Wanted: the gas injector for the strongest burner of a propane hob, 4,000 a year.

- Output: at least 2.8 kW at 2.75 kPa. Take propane as 1.88 kg/m3 and 94 MJ/m3, and a discharge coefficient between 0.8 and 0.9.
- It screws from above into an upright M6 x 0.75 hole in an aluminium burner body. The seat around the hole is 10.6 mm across.
- Gas arrives through a 4.5 mm cross passage whose axis lies 10 mm below the seat; the injector must not block it.
- The jet points straight up into a mixing tube, which begins 10 mm above the seat. Air has to enter between them.
- A service engineer must be able to change it from above with a socket, after lifting off the loose burner crown.

The gas leaves at √(2 x 2750 / 1.88) = 54 m/s. A 0.95 mm hole has 0.71 mm2, which gives 3.6 kW for a perfect jet, 3.2 kW at a coefficient of 0.9 and 2.9 kW at 0.8. So the target holds across the range.

Brass C360 turns cleanly and drills well at this size. I start from 7 mm hexagon bar, so the spanner flats need no milling, and turn the piece in two chuckings. The head is 5 mm high and leaves 5 mm below the mixing tube for air.

The thread ends 7.5 mm below the seat, just above the cross passage, whose upper edge is at 7.75 mm. A relief under the head lets the hexagon seat fully. A 3 mm bore comes up from below, so the fine hole is only about 1.9 mm long, which is short enough to drill straight.

The model, in CadQuery:

```python
"""Wok injector."""

import math

import cadquery as cq

BURNERS = {
    "Small": dict(crown=23, bore=14, screws=21, throat=4.5, seat=40, slots=20, jet=0.55, gate=4),
    "Medium": dict(crown=33, bore=17, screws=28, throat=5.5, seat=48, slots=30, jet=0.65, gate=4),
    "Large": dict(crown=47, bore=22, screws=38, throat=7.5, seat=62, slots=42, jet=0.9, gate=6),
    "Wok": dict(crown=61, bore=22, screws=54, throat=8.5, seat=80, slots=54, jet=0.95, gate=9),
}
JET_AF, JET_HEAD, JET_THREAD, JET_BORE, JET_BORE_DEPTH = 7, 5, 7.5, 3, 10  # M6 x 0.75 injector


def turned(points):
    """A body of revolution about z through points (r, z)."""
    return cq.Workplane("XZ").polyline(points).close().revolve(360, (0, 0), (0, 1))


def drilled(d, depth):
    """The room that a 118 degree drill leaves under z = 0."""
    return turned([(0, 0), (d / 2, 0), (d / 2, -depth), (0, -depth - 0.3 * d)])


kind = "Wok"

thread = turned(
    [(0, 0), (2.5, 0), (2.5, -1.5), (3, -1.5), (3, 0.5 - JET_THREAD), (2.5, -JET_THREAD), (0, -JET_THREAD)]
)
bore = drilled(JET_BORE, JET_BORE_DEPTH).rotate((0, 0, 0), (1, 0, 0), 180).translate((0, 0, -JET_THREAD))

jet = (
    cq.Workplane("XY")
    .polygon(6, JET_AF / math.cos(math.radians(30)))
    .extrude(JET_HEAD)
    .union(thread)
    .cut(bore)
    .faces(">Z")
    .workplane(origin=(0, 0, JET_HEAD))
    .hole(BURNERS[kind]["jet"])
)

result = jet
```
